Six of these hold the top plate of a quadcopter 24 mm above its deck; that makes 600 a year.

An M3 screw enters each end, up to 6 mm deep. Printed fittings are pushed along the outside: some must grip it and stay put, others slide past with a 5.4 mm bore, so nothing may stand out beyond 5.3 mm diameter.

The top plate carries a battery and a camera, together 0.39 kg. At full thrust they weigh 7.5 times as much, 29 N. Assume that one post takes all of it, in any direction, at its upper end. Use is outdoors in dry weather.

Sideways load decides, because a straight pull of 29 N is trivial. The post is turned to 5 mm from aluminium 7075-T6 and tapped M3 at both ends. Bent as a cantilever it sees 29 x 24 = 700 N mm. Left smooth, the tapped section would have a modulus of π(5⁴ - 3⁴) / (32 x 5) = 10.7 mm³ and a stress of 65 MPa, far below this alloy's yield of about 500.

The diameter leaves a 1 mm wall round the thread and 0.2 mm play on each side in the sliding bores. A smooth outside would give the gripping fittings nothing to bite on, so the post has an annular knurl: 29 round-bottomed grooves, 0.8 mm apart, turned into the 5 mm diameter so that nothing stands out beyond it. Their edges keep a printed fitting from sliding; it cannot turn either, as each one that grips holds two posts. The grooves, 0.25 mm deep, leave 0.75 mm of wall and a modulus of π(4.5⁴ - 3⁴) / (32 x 4.5) = 7.2 mm³, so the stress rises to 97 MPa. At the groove bottoms it is about double that, some 200 MPa, still well below yield.

Each thread is 8.5 mm deep, so a 6 mm screw never bottoms. The 2.5 mm tapping bore runs right through, which lets chips out and the anodising bath rinse clear. End chamfers of 0.3 mm lead the printed rings on. Both ends are alike, so the post cannot be fitted wrong way up.

CAD program (CadQuery, mm):

```python
"""Post, knurled with ring grooves and tapped M3 from both ends."""

import cadquery as cq

POST_H = 24
POST_D = 5
POST_CHAMFER = 0.3
TAP_DRILL, POST_THREAD = 2.5, 8.5
GROOVE_PITCH, GROOVE_R = 0.8, 0.25  # the annular knurl that printed fittings bite on

post = (
    cq.Workplane("XY")
    .circle(POST_D / 2)
    .extrude(POST_H)
    .edges("%CIRCLE")
    .chamfer(POST_CHAMFER)
    .faces(">Z")
    .workplane()
    .hole(TAP_DRILL)
    .faces(">Z")
    .workplane()
    .hole(3, POST_THREAD)
    .faces("<Z")
    .workplane()
    .hole(3, POST_THREAD)
)

grooves = (
    cq.Workplane("XZ")
    .pushPoints([(POST_D / 2, k * GROOVE_PITCH) for k in range(1, round(POST_H / GROOVE_PITCH))])
    .circle(GROOVE_R)
    .revolve(360, (0, 0, 0), (0, 1, 0))
)

result = post.cut(grooves)
```
